Two of these carry an electrical cabinet of about 100 kg beside a machine's base, one under each end wall, so 120 are needed a year; allow also for a fitter's 800 N on the outer end of one. Measured out from the base's face, each begins on a 12 mm plate, and the cabinet, 350 deep, ends at 624 and has M8 nuts in its 2 mm floor at 360 and 560. On top, a cable tray is fixed with M6 screws at 91 and 151, and underneath five cable runs cross one beam and seven the other, each tied to a mount with an M4 screw, at nine places in all: every 45 from 40 to 310, 400 and 490.

It is a cantilever with things screwed to two of its sides, so a square tube suits it: 60 × 60 × 4 in S235, sawn 612 long and welded to its plate.

Half the cabinet is 490 N at 437 from the weld, and the fitter adds 800 N at 612. Together that is 704 N m, and over a section modulus of 14 900 mm³ it gives 47 MPa, well under the steel's 235.

The cabinet's screws go up through 9 mm holes in the top wall. Their heads sit inside the tube, so a 14 mm hole in the bottom wall lies under each for screw and key.

The 4 mm wall is thick enough to be tapped directly: M6 on top for the tray, M4 below for the cable mounts. Both beams get the full row of nine M4 holes, so that there is only one piece to make and stock.

The part in CadQuery (millimetres):

```python
"""Cabinet beam."""

import cadquery as cq

SIDES = (-1, 1)
CLEARANCE = {8: 9}
GROMMET_HOLE = 14
BASE_X = 450
POST = 60
POST_PLATE = 12
TUBE_WALL = 4
CABINET_X = 1078
BASE_PAD_X = BASE_X + 4
CABINET_SCREWS = [(x, 0) for x in (360, 560)]
CHAIN_X = 575
TRAY_SCREWS = [(CHAIN_X - BASE_PAD_X + s * 30, 0) for s in SIDES]
BEAM_LANES = [{"enclosure": 2, "front box": 5, "console": 6, "chuck": 8, "tank": 10},  # under the front and the rear beam
              {"limits": 0, "cross motor": 1, "scale": 3, "down encoder": 4, "down motor": 5, "spindle": 6, "mains": 8}]
LANE_SEATS = {lane: (40 + 45 * lane, 0) for lanes in BEAM_LANES for lane in lanes.values()}
BEAM_MOUNT_HOLES = list(LANE_SEATS.values())  # both beams have all of them


def box_tube(width, height, wall, start, end):
    """A tube along x with rounded corners."""
    section = cq.Workplane("YZ", origin=(start, 0, 0))
    outside = section.rect(width, height).extrude(end - start).edges("|X").fillet(1.5 * wall)
    inside = section.rect(width - 2 * wall, height - 2 * wall).extrude(end - start).edges("|X").fillet(wall / 2)
    return outside.cut(inside)


def wall_holes(points, d, z):
    """Holes through the wall that stands on height z."""
    return cq.Workplane("XY", origin=(0, 0, z)).pushPoints(points).circle(d / 2).extrude(TUBE_WALL)


top = POST / 2 - TUBE_WALL
bottom = -POST / 2

result = (
    box_tube(POST, POST, TUBE_WALL, POST_PLATE, CABINET_X - BASE_PAD_X)
    .cut(wall_holes(CABINET_SCREWS, CLEARANCE[8], top))
    .cut(wall_holes(CABINET_SCREWS, GROMMET_HOLE, bottom))  # screws and key reach the top wall through these
    .cut(wall_holes(BEAM_MOUNT_HOLES, 4, bottom))
    .cut(wall_holes(TRAY_SCREWS, 6, top))
)
```
